A survey drone carries an obstacle radar on its left flank. Design the housing that holds it there and fairs it into the body.

Datum: the centre of the radar's front face, which stands upright and looks left, turned 8° toward the nose. The radar is 60 x 60 x 8 and 40 g, with M3 inserts on a 40 square in its back and a lead, with a seal round it, from the middle of its back. The fuselage wall lies about 16 behind the datum. It is slightly bowed and leans outward 11° toward the top. A driver can reach only the two upper inserts, through holes in the wall.

About 50 below the datum the wall turns inward into a chine at 30° to the ground. A leg's flange, 39 across, is bolted square to that chine; its centre is 34 aft, 61 below and 46 inboard. Keep clear of it and its screws. Nothing may cover the radar's face. It lives in rain and road dust; 100 a year.

The fairing meets a bowed wall and a chine at once and wraps a square pocket, so it is printed in PA12 powder, then painted and bonded to the skin.

The pocket is 60.6 square and 8 deep, which leaves the radar flush and its face open. Its floor is 1.2 mm thick, with an 8 mm hole for the lead, which the radar's seal closes against rain, and two 3.4 mm holes at the upper inserts, the only ones a driver reaches. Two M3 screws are plenty for 40 g.

From a 66 mm square face the sides spread forward and down to the fuselage, with walls of 1.7 to 2.4 mm. They end 0.1 mm off the skin for the bond. The underside is cut back on a 12° slant over the leg's flange, so the leg can be unbolted with the fairing in place. Where that underside would run out to nothing on the chine, it is trimmed to end 1 mm thick, so there is no feather edge to chip.

CAD program (FreeCAD, mm):

```python
"""Left radar fairing."""

import math
import FreeCAD as App
import Part
from FreeCAD import Vector

GLUE = 0.1  # bond line; on the formed shells a paste fills gaps up to 1
CLEAR = {3: 3.4, 4: 4.5}
WALL = 1.2
BELLY_Z = 325
WAIST_Z = 478
LIP_Z = 489
NOSE_R, TAIL_R, WIDEST_X = 210, 290, -10
BELLY_PLAN = (BELLY_Z - 5, -294, 209, 137, 600, 22)
WAIST_PLAN = (WAIST_Z, -377, 258, 166, 880, 32)
SKIRT_DRAFT = 0.2  # over the height of the lap between the two shells
LAP = WALL + GLUE + 2 * SKIRT_DRAFT
BELLY_HALF, SPLAY, CREASE_R = 90, 30, 3  # the chines stand square to the splayed legs
LEAD_HOLE = 8  # a signal lead passes it with its plug
RADAR, RADAR_T, RADAR_PITCH = 60, 8, 40
SIDE_RADAR, SIDE_RADAR_YAW = (-124, 158, 399), 8  # the middle of its face
FAIRING = [(0, -33, 33, -33, 33), (8, -45, 36, -54, 35), (62, -70, 46, -60, 42)]
FAIRING_RELIEF, FAIRING_BLUNT, FAIRING_WALL = 12, 9, 1.7  # the relief is the slant of its underside above a front leg
FAIRING_LAND = 1  # its underside ends so thick on the chine
BULKHEAD_X = 90
TRACK = 600
CAP_D = 26
SKID_Z = CAP_D / 2
LEG_REACH = (TRACK / 2 - BELLY_HALF) * math.sin(math.radians(SPLAY)) + (BELLY_Z - SKID_Z) * math.cos(math.radians(SPLAY))  # skid to chine
FLANGE_D = 39
SIDES = (-1, 1)


def sin(degrees):
    return math.sin(math.radians(degrees))


def cos(degrees):
    return math.cos(math.radians(degrees))


def tan(degrees):
    return math.tan(math.radians(degrees))


def on_leg(x, side, up=0):
    """A leg's frame: z up the leg from the skid, -y outward."""
    turn = App.Rotation(Vector(0, 0, 1), 90 + 90 * side) * App.Rotation(Vector(1, 0, 0), -SPLAY)
    return App.Placement(Vector(x, side * TRACK / 2, SKID_Z) + turn.multVec(Vector(0, 0, up)), turn)


def side_radar_at(side):
    """The face of a side radar: z outward."""
    x, y, z = SIDE_RADAR
    x_dir = Vector(-side * cos(SIDE_RADAR_YAW), -sin(SIDE_RADAR_YAW), 0)
    z_dir = Vector(-sin(SIDE_RADAR_YAW), side * cos(SIDE_RADAR_YAW), 0)
    return App.Placement(Vector(x, side * y, z), App.Rotation(x_dir, Vector(0, 0, 1), z_dir, "ZXY"))


SIDE_RADAR_SCREWS = [(side * RADAR_PITCH / 2, RADAR_PITCH / 2) for side in SIDES]  # a driver reaches them from the battery bay


def rounded_rectangle(x0, x1, y0, y1, r, z=0.0):
    k = r * (1 - math.sqrt(0.5))

    def at(x, y):
        return Vector(x, y, z)

    curves = [
        Part.LineSegment(at(x0 + r, y0), at(x1 - r, y0)),
        Part.Arc(at(x1 - r, y0), at(x1 - k, y0 + k), at(x1, y0 + r)),
        Part.LineSegment(at(x1, y0 + r), at(x1, y1 - r)),
        Part.Arc(at(x1, y1 - r), at(x1 - k, y1 - k), at(x1 - r, y1)),
        Part.LineSegment(at(x1 - r, y1), at(x0 + r, y1)),
        Part.Arc(at(x0 + r, y1), at(x0 + k, y1 - k), at(x0, y1 - r)),
        Part.LineSegment(at(x0, y1 - r), at(x0, y0 + r)),
        Part.Arc(at(x0, y0 + r), at(x0 + k, y0 + k), at(x0 + r, y0)),
    ]
    return Part.Wire([curve.toShape() for curve in curves])


def plan(z, nose, tail, half, side_r, corner_r, inset=0.0):
    """The fuselage's outline at one height: four arcs with rounded corners."""
    side_at = Vector(WIDEST_X, half - side_r, z)

    def corner(end_x, end_r, way):
        """Start, middle and end of a rounded corner, from the end arc to the side arc."""
        end_at = Vector(end_x, 0, z)
        across = side_at - end_at
        d = across.Length
        u = across * (1 / d)
        along = ((end_r - corner_r) ** 2 - (side_r - corner_r) ** 2 + d ** 2) / (2 * d)
        off = math.sqrt((end_r - corner_r) ** 2 - along ** 2)
        centre = end_at + u * along + Vector(-u.y, u.x, 0) * (way * off)
        to_end = (centre - end_at).normalize()
        to_side = (centre - side_at).normalize()
        middle = (to_end + to_side).normalize()
        return [centre + v * (corner_r - inset) for v in (to_end, middle, to_side)]

    n = corner(nose + NOSE_R, NOSE_R, -1)
    t = corner(tail - TAIL_R, TAIL_R, 1)
    n_right = [Vector(p.x, -p.y, p.z) for p in n]
    t_right = [Vector(p.x, -p.y, p.z) for p in t]
    arcs = [
        (n_right[0], Vector(nose + inset, 0, z), n[0]),
        (n[0], n[1], n[2]),
        (n[2], Vector(WIDEST_X, half - inset, z), t[2]),
        (t[2], t[1], t[0]),
        (t[0], Vector(tail - inset, 0, z), t_right[0]),
        (t_right[0], t_right[1], t_right[2]),
        (t_right[2], Vector(WIDEST_X, inset - half, z), n_right[2]),
        (n_right[2], n_right[1], n_right[0]),
    ]
    return Part.Wire([Part.Arc(*points).toShape() for points in arcs])


def tub(inset=0.0):
    """The lower fuselage beside the left radar as a solid, inset from its outer face."""
    body = Part.makeLoft([
        plan(*BELLY_PLAN, inset),
        plan(*WAIST_PLAN, inset + LAP),
        plan(LIP_Z, *WAIST_PLAN[1:], inset + LAP - SKIRT_DRAFT),
    ], True, True)
    half, out = BELLY_HALF - inset * tan(SPLAY / 2), TRACK / 2
    x, z = SIDE_RADAR[0] - 1.2 * RADAR, BELLY_Z + inset
    belly = Part.Face(Part.makePolygon([
        Vector(x, 0, z),
        Vector(x, -half, z),
        Vector(x, -half - out, z + out * tan(SPLAY)),
        Vector(x, -half - out, z + out),
        Vector(x, 0, z + out),
        Vector(x, 0, z),
    ]))
    body = body.common(belly.extrude(Vector(2.4 * RADAR, 0, 0))).Solids[0]
    chine = [
        e for e in body.Edges
        if e.BoundBox.XLength > 1 and e.CenterOfMass.y < -half - 5 and e.CenterOfMass.z < WAIST_Z - 10
    ]
    return body.makeFillet(CREASE_R - inset, chine)


def leg_room(inset):
    """What the front left leg and its screws need under the chine."""
    ahead = FLANGE_D / 2 + 2 + inset / 2
    profile = Part.Face(Part.makePolygon([
        Vector(-ahead, -RADAR, inset),
        Vector(RADAR, -RADAR, inset),
        Vector(RADAR, -RADAR, -RADAR),
        Vector(-ahead - 2 * RADAR, -RADAR, -RADAR),
        Vector(-ahead, -RADAR, inset),
    ]))
    room = profile.extrude(Vector(0, 2 * RADAR, 0))
    # no feather edge on the chine
    blunt = Part.makeBox(RADAR + ahead, RADAR, 2 * WALL, Vector(-ahead, -FAIRING_BLUNT * (inset == 0), 0))
    room = room.fuse(blunt).removeSplitter()
    relief = App.Placement(Vector(0, -FLANGE_D / 2, 0.4), App.Rotation(Vector(1, 0, 0), FAIRING_RELIEF))
    return room.transformed((on_leg(-BULKHEAD_X, -1, LEG_REACH) * relief).toMatrix())


def radar_bulge(inset):
    bulge = Part.makeLoft([
        rounded_rectangle(x0 + inset, x1 - inset, y0 + inset, y1 - inset, 5 - inset, -deep - inset)
        for deep, x0, x1, y0, y1 in FAIRING
    ], True, True)
    return bulge.cut(leg_room(inset).transformed(side_radar_at(-1).inverse().toMatrix()))


def feather_edges():
    """What would run out to nothing where a fairing's underside meets the chine."""
    at, outward, near = side_radar_at(-1), Vector(0, -sin(SPLAY), -cos(SPLAY)), tub(-GLUE - FAIRING_LAND)
    edges = []
    for face in radar_bulge(0).transformed(at.toMatrix()).Faces:
        u0, u1, v0, v1 = face.ParameterRange
        normal = face.normalAt((u0 + u1) / 2, (v0 + v1) / 2)
        if FAIRING_RELIEF + 1 < math.degrees(normal.getAngle(outward)) < SPLAY:
            underside = face.common(near).Faces[0]
            edge = underside.extrude(outward * -(2 + FAIRING_LAND)).translated(outward)
            edges.append(edge.transformed(at.inverse().toMatrix()))
    return edges


def make_left_radar_fairing():
    """Built on the radar's face, z outward and y up."""
    fairing = radar_bulge(0).cut(radar_bulge(FAIRING_WALL))
    # the radar's pocket
    half = (RADAR + 4) / 2
    pocket = Part.Face(rounded_rectangle(-half, half, -half, half, 4.5))
    fairing = fairing.fuse(pocket.extrude(Vector(0, 0, -RADAR_T - WALL))).removeSplitter()
    half = (RADAR + 0.6) / 2
    pocket = Part.Face(rounded_rectangle(-half, half, -half, half, 3.3))
    fairing = fairing.cut(pocket.extrude(Vector(0, 0, -RADAR_T)))
    fairing = fairing.cut(Part.makeCylinder(LEAD_HOLE / 2, 2 * RADAR_T, Vector(0, 0, -2 * RADAR_T)))
    for x, y in SIDE_RADAR_SCREWS:
        fairing = fairing.cut(Part.makeCylinder(CLEAR[3] / 2, 2 * RADAR_T, Vector(x, y, -2 * RADAR_T)))
    fairing = fairing.cut(tub(-GLUE).transformed(side_radar_at(-1).inverse().toMatrix()))
    for edge in feather_edges():
        fairing = fairing.cut(edge)
    return fairing


result = make_left_radar_fairing()
Part.show(result)
```
